Oil at 160 bar must stay in a knee damper while its 9.98 mm rod slides 44 mm in and out, and this part closes the cylinder round the rod and guides it. All depths are from the aluminium cylinder's rim, which is 32 mm across. There is an M28 x 1 thread in the first 8.5 mm, then a smooth 26 mm bore from 10.5 to 22.5 deep. An oil port opens in the bore's wall from 16.2 to 21.8 deep, and must stay free. The piston comes up to 16.9 deep, and the rod's eye comes down to 6.3 above the rim. Mud dries on the rod, and workshops change the seals. Make 500 a year.

Everything here is round and on one axis, so it is turned. It is 7075, so that it grows with the aluminium cylinder when warm.

The oil pushes on a ring of 452 mm2 with 7.2 kN. Some 6 mm of thread carry that with about 28 MPa of shear. The foot ends 16 mm deep, 0.9 short of the piston and 0.2 short of the oil port.

The land is 25.97 mm in the 26 mm bore, so pressure can't squeeze the O-ring into the gap. Its groove leaves 2.15 mm to the bore, which squeezes a 2.5 mm cord by 14%. The thread is wider than the bore, so the ring passes it unharmed.

Inside, from the oil outward, come the seat of a guide bush 8 mm long, the rod seal's groove and a wiper's groove against dried mud. The flange stands 4 mm above the rim, clear of the eye, with two holes for a pin spanner.

The rod seal's groove is 4.6 mm wide: 3.2 for the O-ring, and 1.4 for a PTFE back-up ring on the wiper's side of it. The land is 10.1 mm wide, which leaves a gap of 0.06 mm round the rod, and at 160 bar a bare O-ring on a moving rod is pressed into that, frays and leaks. The back-up ring is slit, so that workshops can work it into the groove. Before the wiper's groove 1.4 mm of metal remains. It stands 1.2 mm free, and 160 bar bends it with about 35 MPa, which is little for 7075.

The model, in build123d:

```python
"""Gland. z counts up from the damper's lower pivot: the cylinder's rim is at z = 138, and the oil lies below."""

from collections import namedtuple
from math import radians, tan
from build123d import *

Z = Vector(0, 0, 1)
SIDES = (-1, 1)  # either side of the axis
CUT = Mode.SUBTRACT
Bore = namedtuple("Bore", "at way d depth tap ream sink end", defaults=(0, False, 0, "point"))
PITCH = {2: 0.4, 2.5: 0.45, 3: 0.5, 4: 0.7, 5: 0.8, 6: 1, 8: 1.25}
DRILL_POINT, REAM_STOCK, REAM_RUNOUT = 140, 0.2, 0.6
SEAL_GROOVE, SEAL_DEPTH = 3.2, 2.15  # a 2.5 cord is squeezed 14%
BACK_UP_T = 1.4  # a slit PTFE ring on the wiper's side keeps the rod seal out of the gap round the rod


def groove(r, root, z, width=SEAL_GROOVE):
    return [(r, z), (root, z), (root, z + width), (r, z + width)]


ROD_D = 10
BARREL_TOP = 138
GLAND_THREAD_D = 28
GLAND_SEAT_D = 26
GLAND_FOOT, GLAND_THREAD, GLAND_TOP, GLAND_SEAL_Z, ROD_SEAL_Z, WIPER_Z, ROD_BUSH = 122, 130, 142, 123, 132, 138, (12, 8)
GLAND_R, GLAND_LAND_R = GLAND_SEAT_D / 2 - 0.015, ROD_D / 2 + 0.05  # the gland fits its seat closely, so that the oil can't press its seal into the gap
GLAND = [(ROD_BUSH[0] / 2, GLAND_FOOT), (GLAND_R - 0.4, GLAND_FOOT), (GLAND_R, GLAND_FOOT + 0.4), *groove(GLAND_R, GLAND_SEAT_D / 2 - SEAL_DEPTH, GLAND_SEAL_Z), (GLAND_R, GLAND_THREAD), (13.3, GLAND_THREAD), (GLAND_THREAD_D / 2, GLAND_THREAD + 0.7),
         *groove(GLAND_THREAD_D / 2, 13.2, BARREL_TOP - 2, 2)[:3], (15.2, BARREL_TOP), (15.2, GLAND_TOP - 0.5), (14.7, GLAND_TOP), (GLAND_LAND_R, GLAND_TOP), *groove(GLAND_LAND_R, 6.25, WIPER_Z, 2)[::-1],
         *groove(GLAND_LAND_R, ROD_D / 2 + SEAL_DEPTH, ROD_SEAL_Z, SEAL_GROOVE + BACK_UP_T)[::-1], (GLAND_LAND_R, GLAND_FOOT + ROD_BUSH[1]), (ROD_BUSH[0] / 2, GLAND_FOOT + ROD_BUSH[1])]
SPANNER_HOLES = [Bore((0, s * 11, GLAND_TOP), -Z, 3, 2.5) for s in SIDES]


def turned(profile, mode=Mode.ADD):
    """Revolves (r, z) points about Z; a third number is the radius of an arc to that point."""
    with BuildSketch(Plane.XZ) as sketch:
        with BuildLine():
            for a, b in zip(profile, profile[1:] + profile[:1]):
                RadiusArc(a[:2], b[:2], b[2]) if len(b) > 2 else Line(a[:2], b)
        make_face()
    revolve(sketch.sketch, Axis.Z, mode=mode)


def post(at, way, d, length, mode=Mode.ADD, d_end=None):
    """A cylinder, or with d_end a cone, from a point along a way."""
    with Locations(Plane(Vector(at), z_dir=way)):
        up = (Align.CENTER, Align.CENTER, Align.MIN)
        Cylinder(d / 2, length, align=up, mode=mode) if d_end is None else Cone(d / 2, d_end / 2, length, align=up, mode=mode)


def tap_drill(d, pitch=None):
    return round(20 * (d - (pitch or PITCH[d])) + 0.01) / 20


def drill(holes):
    for at, way, d, depth, tap, ream, sink, end in holes:
        at = Vector(at)
        core, deep = (tap_drill(d), depth) if tap else (d - REAM_STOCK, depth + REAM_RUNOUT) if ream and end == "point" else (d, depth)
        post(at - way, way, d, 1 + (tap or depth), CUT)
        if deep > (tap or depth):
            post(at, way, core, deep, CUT)
        if end == "point":
            post(at + way * deep, way, core, core / 2 / tan(radians(DRILL_POINT / 2)), CUT, 0)
        if sink:
            post(at, way, sink, sink / 2, CUT, 0)


profile = GLAND
holes = SPANNER_HOLES

with BuildPart() as piece:
    turned(profile)
    drill(holes)

result = piece.part
```
